On the base plate of a robot hand's stand, five D-sub feed-through couplers join the hand's cables to those of a cabinet: three of 37 ways, one of 25 and one of 9, to IEC 60807-3. The largest flange is 69.3 mm wide, and the plugs' hoods are 14 mm thick. The hand's plugs come from the front, the cabinet's from behind. The base plate has four M3 threads, 10.5 and 26.5 mm behind the panel's front face and 46.5 mm to each side of its middle. Someone pushing in the highest 37-way plug may lean on it with 120 N. The panel is used indoors, and ten are wanted a year.

The couplers lie flat in rows 16 mm apart, which leaves 2 mm between hoods. With the first at 20 mm the panel becomes 94 mm high, and the top 37-way coupler sits at 68 mm.

A plain sheet with one bent foot would be simplest. At 82 mm wide and 2 mm thick, 120 N at that height would bend it by about 3 mm, and every plug would feel loose. So both sides are bent back into gussets, 31 mm deep at the bottom and 12 mm at the top. They see only about 18 MPa, just above the feet, where a notch at the front leaves 25 mm of their depth. The 78 mm between them lets the cabinet's plugs in.

Each gusset ends in a foot bent outward, with two 3.4 mm holes. The feet are the weak point, at an estimated 100 MPa against a yield of 193 MPa, still to be tested.

Laser-cut and bent 5052 needs no tooling and takes the bends without cracking. The feet's four holes are drilled after bending: they start only 1.8 mm from the bend, which would pull them oval.

CAD program (OpenSCAD, mm):

```openscad
// Connector panel.

$fn = 96;
eps = 0.01;

PANEL_W = 82;
PANEL_H = 94;
PANEL_T = 2;
PANEL_SILL = 6;
GUSSET_TOP = 12;
GUSSET_W = 31;
PANEL_FOOT = 14;
PANEL_SCREWS = [for (s = [-1, 1], x = [10.5, 26.5]) [x, s * (PANEL_W / 2 + 5.5)]];
PANEL_SCREW_D = 3.4;

// IEC 60807-3: inside of the male shell, holes
DSUB_9 = [16.9, 25];
DSUB_25 = [39, 47];
DSUB_37 = [55.4, 63.5];
DSUB_H = 8.4;
DSUB_R = 2.6;
DSUB_ANGLE = 80;
DSUB_SCREW_D = 3.2;
CUT_OUT = 1.6;
COUPLERS = [  // ways, y, z
    [DSUB_25, 20, 0],  // swivels
    [DSUB_37, 36, 0],  // finger 3
    [DSUB_37, 52, 0],  // finger 2
    [DSUB_37, 68, 0],  // finger 1
    [DSUB_9, 84, 0],   // tactile
];

half = PANEL_W / 2;
t = PANEL_T;

module rounded(size, r) {
    translate([r, r])
        offset(r = r)
            square([size[0] - 2 * r, size[1] - 2 * r]);
}

// The D outline, whose standard width is taken over its rounded corners.
module d_shell(dsub, grown = 0) {
    r = DSUB_R + grown;
    corner = r / tan(DSUB_ANGLE / 2) - r;
    h = DSUB_H + 2 * grown;
    top = dsub[0] / 2 + grown + corner;
    bottom = top - h / tan(DSUB_ANGLE);
    offset(r = r)
        offset(delta = -r)
            polygon([[-bottom, -h / 2], [bottom, -h / 2], [top, h / 2], [-top, h / 2]]);
}

// Front and side walls, bent from one sheet
module walls() {
    translate([0, PANEL_H, 0])
        rotate([90, 0, 0])
            linear_extrude(PANEL_H - PANEL_SILL)
                difference() {
                    translate([0, -half])
                        rounded([2 * GUSSET_W, PANEL_W], 2 * t);
                    translate([t, t - half])
                        rounded([2 * GUSSET_W, PANEL_W - 2 * t], t);
                }
}

// Side outline of the walls, rounded at the top of the slope
module gusset() {
    lean = atan2(GUSSET_W - GUSSET_TOP, PANEL_H - PANEL_FOOT);
    hull() {
        polygon([[0, 0], [GUSSET_W, 0], [GUSSET_W, PANEL_FOOT], [0, PANEL_H]]);
        translate([GUSSET_TOP - t * tan((90 - lean) / 2), PANEL_H - t])
            circle(t);
    }
}

module foot_profile() {
    heel = half - t;
    intersection() {
        translate([heel, 0])
            square([PANEL_FOOT, PANEL_SILL + eps]);
        difference() {
            translate([heel, 0])
                rounded([2 * PANEL_FOOT, 4 * PANEL_SILL], 2 * t);
            translate([half, t])
                rounded([2 * PANEL_FOOT, 4 * PANEL_SILL], t);
        }
    }
}

module foot() {
    intersection() {
        translate([GUSSET_W + eps, 0, 0])
            rotate([0, -90, 0])
                linear_extrude(GUSSET_W - PANEL_SILL + 2 * eps)
                    foot_profile();
        // rounded toes
        translate([PANEL_SILL, PANEL_SILL + 1, 0])
            rotate([90, 0, 0])
                linear_extrude(PANEL_SILL + 2)
                    rounded([GUSSET_W - PANEL_SILL, half - t + PANEL_FOOT], t);
    }
}

difference() {
    union() {
        intersection() {
            walls();
            linear_extrude(2 * PANEL_W, center = true)
                gusset();
        }
        foot();
        mirror([0, 0, 1])
            foot();
    }

    for (c = COUPLERS)
        translate([t + eps, c[1], c[2]])
            rotate([0, -90, 0])
                linear_extrude(t + 2 * eps) {
                    d_shell(c[0], CUT_OUT);
                    for (s = [-1, 1])
                        translate([s * c[0][1] / 2, 0])
                            circle(d = DSUB_SCREW_D);
                }

    for (p = PANEL_SCREWS)
        translate([p[0], t + eps, p[1]])
            rotate([90, 0, 0])
                cylinder(d = PANEL_SCREW_D, h = t + 2 * eps);
}
```
